A drone's camera and transmitter ride in a soft-mounted pod of 56 g. This part is the pod's floor. Datum: craft centre, y rearward.

It lies on four rubber dampers with 4.4 mm tips at (±8, −32) and (±9, 24). Posts pass through at the same points; each has a 3.2 mm spigot and a 4 mm shoulder that bears on the floor's top. Two camera cheeks each need a hole for a 2.4 mm peg at (±9.2, −24.5). At the rear a tongue 10.4 mm wide and 2 mm thick passes down at y 25.6 and must not touch.

Four screw heads, 3.8 mm across, reach up to the floor's underside at (0, ±18) and (±18, 0). The pod moves 0.4 mm, so keep clear of them. The transmitter hangs 4 mm above the dampers' tips.

When someone leans on the pod's tail, this floor passes about 4.5 N of shear between the front and rear posts. We build 300 a year.

The floor needs to be thin, flat and light, so I rout it from 1.5 mm phenolic laminate. That leaves 2.5 mm under the transmitter.

The screw heads decide the outline. A large window swallows the front and rear heads, with about 0.5 mm to spare at the rear one. The sides are waisted to 14.2 mm from the centre, which leaves 1.9 mm to the side heads.

Between window and waist, a rim 3 mm wide runs down each side. With the ends held by the posts, the shear gives about 50 N mm there, on 2.25 mm³ for both rims: some 22 MPa.

Post holes are 3.3 mm, so the spigots locate the floor and the 4 mm shoulders still bear on it. The peg holes are 2.5 mm. An open notch 11.2 mm wide lets the tongue through with 0.4 mm a side.

CAD program (FreeCAD, mm):

```python
"""Pod carrier. The pod's floor: it lies on the dampers and bears the posts' shoulders."""

import math
import FreeCAD as App
import Part
from FreeCAD import Vector

POD_T = 1.5
FRONT_POST, REAR_POST = (8, -32), (9, 24)
STOP_GAP = 0.4
SHOULDER_X = 5.2  # half the tongue's width
POD_EDGE = [(11.7, 26.7, 2), (12, 21, 6), (16.4, 14.2, 3), (16.4, 10.8, 3), (14.2, 7, 6), (14.2, -7, 6), (16.4, -10.8, 3),
            (16.4, -13.8, 3), (14, -17.5, 6), (11.5, -35, 3)]
CARRIER_WINDOW = [(5.5, 20.4, 2), (11.2, 11, 3), (11.2, -11, 3), (5, -20.5, 3), (4.2, -32.5, 2)]
CARRIER_NOTCH = [(SHOULDER_X + STOP_GAP, 23.4, 1.2), (SHOULDER_X + STOP_GAP, 27.6, 1.2), (12.4, 27.6, 2.5)]
SPIGOT_D = 3.2
CHEEK_PEG = (9.2, -24.5)
PEG_HOLE = 2.5


def flipped(corners, sx, sy):
    return [(sx * x, sy * y, *rest) for x, y, *rest in corners]


def both_sides(corners):
    return corners + flipped(corners, -1, 1)[::-1]


def outline(corners):
    """A face bounded by straight lines and corner arcs."""
    ends, edges = [], []
    for k, (x, y, r) in enumerate(corners):
        p = Vector(x, y, 0)
        a, b = ((Vector(*corners[j][:2], 0) - p).normalize() for j in (k - 1, (k + 1) % len(corners)))
        half = math.acos(a.dot(b)) / 2
        ends.append((p + a * (r / math.tan(half)), p + (a + b).normalize() * (r / math.sin(half) - r), p + b * (r / math.tan(half))))
    for k, (start, middle, end) in enumerate(ends):
        edges.append(Part.Arc(start, middle, end).toShape())
        edges.append(Part.makeLine(end, ends[(k + 1) % len(ends)][0]))
    return Part.Face(Part.Wire(edges))


POSTS = both_sides([FRONT_POST, REAR_POST])

plate = outline(both_sides(CARRIER_NOTCH + POD_EDGE[1:-1] + [(12, -36, 3.5)])).extrude(Vector(0, 0, POD_T))
cuts = [outline(both_sides(CARRIER_WINDOW)).extrude(Vector(0, 0, POD_T))]
for x, y in POSTS:
    cuts.append(Part.makeCylinder(SPIGOT_D / 2 + 0.05, POD_T, Vector(x, y, 0)))
for x, y in both_sides([CHEEK_PEG]):
    cuts.append(Part.makeCylinder(PEG_HOLE / 2, POD_T, Vector(x, y, 0)))

result = plate.cut(cuts)
Part.show(result)
```
